In a small arm's gripper, this plate carries the servo and both jaws, and holds the wrist together. The origin is the wrist's pivot line, midway across; x runs forward.

The servo hangs through the plate: body 22.8 x 12.2 mm, from x −13.2 to 9.6, flange on top, M2 screws at x 12.2 and −15.8. The two jaws turn on M3 screws beneath, at x 21.5, 9 mm either side. Two wrist sides, 3 mm thick, have inner faces at ±13.05 and notches open downward from x 6.4 to 13.6. The plate enters them from below and must stop the sides from spreading, since nothing else ties them to each other. The servo's screws also pass through a 3 mm collar on top of the flange, whose plain tabs lie in closed slots in the sides; this keeps the plate from dropping out of the notches. The forearm links run behind the notches, with inner faces at ±10. At servo stall a jaw pivot sees about 12 N. Fifty a year, indoors.

All the neighbours meet this piece in one plane, so it is a single 3 mm acrylic plate, laser-cut.

Where it crosses the wrist sides it has a tab 7 mm wide, and each tab ends in a head 12 mm wide outside the side. The heads overlap the notch by about 2.4 mm at each end, with 0.2 mm of play, so they hold the sides on without screws. The plate is 26.1 mm wide in front, where it fills the space between the sides, and 19.4 behind, which clears each forearm link by 0.3 mm.

The servo's window has 0.2 mm all round. Its screws and the jaws' pivots thread into the plate, which saves nuts where the jaws' teeth pass. The thinnest places are the 1.4 mm between the window and the servo's screw holes, where the clamped flange lies over them. In front the plate ends 4 mm past the jaw pivots.

The part in FreeCAD (millimetres):

```python
"""Jaw plate. Its tabs end in heads, which keep the wrist sides on and tie the forearm links together.

Here x runs backward from the wrist's pivot line, and z upward from the plate's underside, 5.5 below that line.
"""

import FreeCAD as App
import Part
from FreeCAD import Vector

T = 3  # cast acrylic, from sheets gauged to within 0.15
PLAY = 0.2  # round the servo's body, and between a wrist side and the tab's head
SLOT = T + PLAY
END_PLAY = 0.1  # each pivot screw is run home, eased by a fifth of a turn, and held there by a thread lock
LAYER = T + END_PLAY / 2
M3 = 3
M2 = 2
SERVO_L = 22.8
SERVO_W = 12.2
SERVO_MID = (SERVO_L - SERVO_W) / 2
FLANGE_HOLES = 28
FOREARM_Y = 10  # inner faces of the layers
UPPER_Y = FOREARM_Y + LAYER
GRIP_SERVO = (-3.5, -2.5)
GRIP_TAB = (-13.5, -6.5)
TAB_HEAD, TAB_HOOK = 2.2, 2.5  # on the jaw plate's tabs: width outside a wrist side, and reach past each side of the tab
JAW_X = -21.5
JAW_MODULE = 2
JAW_TEETH = 9
JAW_Y = JAW_MODULE * JAW_TEETH / 2
GRIP_SHAFT = (GRIP_SERVO[0], 0)
FLANGE_POINTS = [(SERVO_MID + k * FLANGE_HOLES / 2, 0) for k in (-1, 1)]


def outline(*corners):
    """A plate through (x, y) or (x, y, corner radius)."""
    points = [Vector(c[0], c[1], 0) for c in corners]
    plate = Part.Face(Part.makePolygon(points + points[:1])).extrude(Vector(0, 0, T))
    for x, y, *radius in corners:
        if radius:
            middle = Vector(x, y, T / 2)
            edges = [e for e in plate.Edges if e.CenterOfMass.distanceToPoint(middle) < 1e-4]
            plate = plate.makeFillet(radius[0], edges)
    return plate


def rect(x0, y0, x1, y1, *r):
    return outline((x0, y0, *r), (x1, y0, *r), (x1, y1, *r), (x0, y1, *r))


def discs(d, *points):
    return [Part.makeCylinder(d / 2, T, Vector(x, y, 0)) for x, y in points]


def servo_window():
    return rect(-SERVO_W / 2 - PLAY, -SERVO_W / 2 - PLAY, SERVO_L - SERVO_W / 2 + PLAY, SERVO_W / 2 + PLAY)


def wrist_plate(front, out):
    neck, (x0, x1) = FOREARM_Y - 0.3, GRIP_TAB
    rear = GRIP_SERVO[0] + SERVO_MID + FLANGE_HOLES / 2 + 3.5
    side = [(front, UPPER_Y, 2.5), (x0, UPPER_Y), (x0, out), (x1, out), (x1, neck, 1), (rear, neck, 3)]
    return outline(*side, *[(x, -y, *r) for x, y, *r in side[::-1]])


(x0, x1), out = GRIP_TAB, UPPER_Y + SLOT
heads = [rect(x0 - TAB_HOOK, k * out, x1 + TAB_HOOK, k * (out + TAB_HEAD), 0.6) for k in (-1, 1)]
plate = wrist_plate(JAW_X - 4, out).multiFuse(heads).removeSplitter()

servo = [s.translated(Vector(*GRIP_SHAFT, 0)) for s in [servo_window()] + discs(M2, *FLANGE_POINTS)]
result = plate.cut(servo + discs(M3, (JAW_X, -JAW_Y), (JAW_X, JAW_Y)))
Part.show(result)
```
